Could you design the wheel that takes the motor's drive in a micro servo? Its seat is the shoulder on a steel spindle; call that z = 0. Above the shoulder the spindle has nine hardened stub teeth, 1.28 mm over their tips and 1.3 mm long, on which the wheel must hold without slipping at 6.7 mN m.

The motor's pinion has 10 teeth of module 0.14, 20 degrees, shifted outward 0.4 module, with a tip radius of 0.882 mm. It stands 2.66 mm away and covers z = −0.3 to 1.4. Give the mesh 0.03 mm backlash. Another gear turns below z = −0.2.

The wheel runs at up to 14,200 rpm and reverses constantly, so its inertia slows the servo. Annual need: 20,000.

Constant reversing at this speed calls for a light wheel, and the load allows one. At stall the tooth force is 6.7 / 1.96 = 3.4 N. The inward shift and the backlash leave the teeth only 0.20 mm thick at the root, which brings the form factor down to about 0.24. On a 1.2 mm face the root then sees 3.4 / (1.2 × 0.14 × 0.24), about 85 MPa. Aluminium 6061-T6 yields at about 276 MPa and weighs a third of steel.

The wheel has 28 teeth, from the 2.66 mm centre distance. They are shifted inward to suit the pinion, and the 0.03 mm backlash is taken off their flanks. It is parted off drawn rod with the teeth already on it.

The bore is reamed to 1.2 mm. The hard stub teeth are 0.04 mm a side larger and cut their own grip in the softer metal. A lead-in at both ends starts the wheel straight, and either side may face up.

The 1.2 mm face stays within the pinion's length.

CAD program (CadQuery, mm):

```python
"""First wheel."""

import math
import cadquery as cq

LEAD_IN = 0.1
MODULE, PINION, WHEEL, FACE, BACKLASH = 0.14, 10, 28, 1.2, 0.03
PRESSURE_ANGLE, SHIFT = 20, 0.4  # pinions shifted out, wheels in; the backlash comes off the wheels
PINION_ADDENDUM, TIP_ROOM, ROOT_ROUND = 0.9, 0.25, 0.55  # in modules: short enough for a tip land of 0.4, under the other gear's tips, least height of the round root
FIRST_HUB_D = 1.2


def polar(distance, angle):
    return distance * math.cos(math.radians(angle)), distance * math.sin(math.radians(angle))


def tip_r(wheel):
    return MODULE * (WHEEL / 2 + 1 - SHIFT if wheel else PINION / 2 + PINION_ADDENDUM + SHIFT)


def gear_teeth():
    """Involute outline of the wheel, with round roots and a tooth on +x."""
    angle = math.radians(PRESSURE_ANGLE)
    base_r, top_r = MODULE * WHEEL / 2 * math.cos(angle), tip_r(True)
    centres = MODULE * (PINION + WHEEL) / 2
    root_r = centres - tip_r(False) - MODULE * TIP_ROOM
    foot_r = max(base_r, root_r + MODULE * ROOT_ROUND)
    flank = [foot_r + (top_r - foot_r) * f for f in (0, 0.05, 0.2, 0.45, 0.7, 1)]

    def involute(a):
        return math.tan(a) - a

    def half(r):
        """Half the angle that a tooth spans at radius r."""
        middle = (math.pi / 2 - 2 * SHIFT * math.tan(angle) - BACKLASH / MODULE) / WHEEL
        return math.degrees(middle + involute(angle) - involute(math.acos(min(base_r / r, 1))))

    step = 360 / WHEEL
    teeth = cq.Workplane("XY").moveTo(*polar(foot_r, -half(foot_r)))
    for k in range(WHEEL):
        mid = k * step
        rising = [polar(r, mid - half(r)) for r in flank]
        falling = [polar(r, mid + half(r)) for r in reversed(flank)]
        teeth = (
            teeth.spline(rising[1:], includeCurrent=True)
            .threePointArc(polar(top_r, mid), falling[0])
            .spline(falling[1:], includeCurrent=True)
            .threePointArc(polar(root_r, mid + step / 2), polar(foot_r, mid + step - half(foot_r)))
        )
    return teeth.close()


wheel = gear_teeth().extrude(FACE)

# The bore, with a lead-in at each end
bore = cq.Workplane("XY").circle(FIRST_HUB_D / 2).extrude(FACE)
wheel = (
    wheel.cut(bore)
    .edges(cq.selectors.BoxSelector((-0.1, -0.1, -0.1), (0.1, 0.1, FACE + 0.1)))
    .chamfer(LEAD_IN)
)

result = wheel
```
